In a reception robot's chest, this part carries the turning neck and its servo. Take the neck's axis at the mounting face as datum, y back, z up; M4 threads above that face sit at (±36, ±22). Two 6805 bearings (25 × 37 × 7 mm) guide the neck, the upper one's top at z 0 and the lower one's underside at z −35. A standard servo, case 40.5 × 20 × 37 mm, points its output down at y 42. Its case is centred at x 10.25 with the output face at z −42, tab tops at z −32 and tab holes 49 × 10 mm apart; its lead leaves the case's end at z −14. A gear turns below z −49, with a hub of 42 mm across above it. Its peg, 10 mm wide, points forward at rest, reaches 29 mm from the axis between z −48 and −36.5, and must be stopped at 65 degrees each way against 1.3 N m. Three a year, indoors.

Bearings, servo and stops must keep their places to one another, so they share one body. Sintered PA12 forms shelf, posts and barrel together without support. The print isn't accurate enough for bearings, so both seats are bored afterwards to 36.94 mm, a light press on the outer rings.

The barrel is 48 mm across, leaving about 5.5 mm of wall round each seat. A 7 mm flange takes the four M4 screws.

The servo's tabs are screwed up against a 9 mm shelf. The shelf is open to the back, so the servo slides in with its lead already above it. The arm for the two screws at x 34.75 hangs on the strip in front of the servo's opening, between x 28 and 31. The shelf's front edge lies at y 26.5 there, which makes the strip 5 mm wide. At 1.3 N m the gear pushes with 54 N at 24 mm radius, some 22 mm below the shelf; that puts about 24 N on those screws and twists the strip to about 6 MPa of shear. With the edge at y 30 the strip would be only 1.5 mm wide and see about 45 MPa, more than PA12 bears. The M4 screw's head passes the edge with 1 mm to spare.

Two 12 mm posts at 28 mm radius stand 88 degrees either side of the front, where the peg's flank meets them at 65. The 1.3 N m becomes about 50 N at 26 mm. The posts reach z −46, 3 mm above the gear, and the force acts some 6 mm below the barrel: 2 MPa at the root.

The part in FreeCAD (millimetres):

```python
"""Neck housing. Two bearing seats, the servo's shelf and the two stop posts, about its top face"""

import math
import FreeCAD as App
import Part
from FreeCAD import Vector

PAN_STOP = 65
MODULE = 1.5
GEAR_TEETH = 32
PINION_TEETH = 24
NECK_BEARING = (25, 37, 7)  # 6805
HOUSING_H = 35
HOUSING_D = 48
HOUSING_FLANGE = 7
HOUSING_SCREWS = (72, 44)
SET_DROP = 43
PEG = (10, 29)
STOP_POST = (12, 28)
SERVO, SERVO_AXIS, SERVO_HOLES, SERVO_TAB = (40.5, 20, 37), 10, (49, 10), (55, 2.5)  # standard servo
SERVO_DROP = 42
SERVO_TAB_RISE = 7.5
UP = Vector(0, 0, 1)
DOWN = Vector(0, 0, -1)
SIDES = (1, -1)
GEAR_CENTRES = MODULE * (GEAR_TEETH + PINION_TEETH) / 2
SERVO_MID = SERVO[0] / 2 - SERVO_AXIS


def corners(size, centre=(0, 0)):
    return sorted({(centre[0] + a * size[0] / 2, centre[1] + b * size[1] / 2) for a in SIDES for b in SIDES})


SERVO_SCREWS = corners(SERVO_HOLES, (SERVO_MID, GEAR_CENTRES))
CLEAR = {3: 3.4, 4: 4.5, 5: 5.5, 6: 6.6}
TAPPING_HOLE = (2.3, 8)
SEAT_GRIP = 0.06  # interference of a bearing in nylon


def drill(body, points, z, d, depth, way=DOWN):
    """Holes that run along way from each point at height z."""
    for x, y in points:
        body = body.cut(Part.makeCylinder(d / 2, depth, Vector(x, y, z), way))
    return body


def turned(profile):
    """A round body from (radius, place along the axis) corners."""
    points = [Vector(r, 0, z) for r, z in profile]
    face = Part.Face(Part.makePolygon(points + points[:1]))
    return face.revolve(Vector(0, 0, 0), UP, 360)


seat, depth = (NECK_BEARING[1] - SEAT_GRIP) / 2, NECK_BEARING[2]
shelf_z = SERVO_TAB_RISE + SERVO_TAB[1] - SERVO_DROP
post_angle = PAN_STOP + math.degrees(math.asin((PEG[0] + STOP_POST[0]) / 2 / STOP_POST[1]))

barrel = Part.makeCylinder(HOUSING_D / 2, HOUSING_H, Vector(0, 0, -HOUSING_H))

length, width = HOUSING_SCREWS[0] + 14, HOUSING_SCREWS[1] + 14
flange = Part.makeBox(length, width, HOUSING_FLANGE, Vector(-length / 2, -width / 2, -HOUSING_FLANGE))
flange = flange.makeFillet(7, [e for e in flange.Edges if e.BoundBox.ZLength > HOUSING_FLANGE / 2])

# the edge at y 26.5 leaves 5 mm in front of the servo's opening, and lets the M4 screw's head pass
outline = [(-22, 5), (22, 5), (28, 26.5), (SERVO_MID + 31, 26.5), (SERVO_MID + 31, GEAR_CENTRES + 15), (SERVO_MID - 32, GEAR_CENTRES + 15)]
points = [Vector(x, y, shelf_z) for x, y in outline]
shelf = Part.Face(Part.makePolygon(points + points[:1])).extrude(Vector(0, 0, 9))
# open to the back: the servo slides in with its lead above the shelf
shelf = shelf.cut(Part.makeBox(SERVO[0] + 1, 2 * SERVO[1], 11,
                               Vector(SERVO_MID - (SERVO[0] + 1) / 2, GEAR_CENTRES - SERVO[1] / 2 - 0.5, shelf_z - 1)))

posts = []
for side in SIDES:
    angle = math.radians(-90 + side * post_angle)
    base = Vector(STOP_POST[1] * math.cos(angle), STOP_POST[1] * math.sin(angle), -SET_DROP - 3)
    posts.append(Part.makeCylinder(STOP_POST[0] / 2, SET_DROP + 3, base))

housing = barrel.multiFuse([flange, shelf] + posts).removeSplitter()
housing = housing.cut(turned([(0, 0), (seat + 0.5, 0), (seat, -0.5), (seat, -depth), (seat - 2, -depth), (seat - 2, depth - HOUSING_H), (seat, depth - HOUSING_H),
                              (seat, 0.5 - HOUSING_H), (seat + 0.5, -HOUSING_H), (0, -HOUSING_H)]))
housing = drill(housing, corners(HOUSING_SCREWS), 0, CLEAR[4], HOUSING_FLANGE)
housing = drill(housing, SERVO_SCREWS, shelf_z, *TAPPING_HOLE, way=UP)

result = housing
Part.show(result)
```
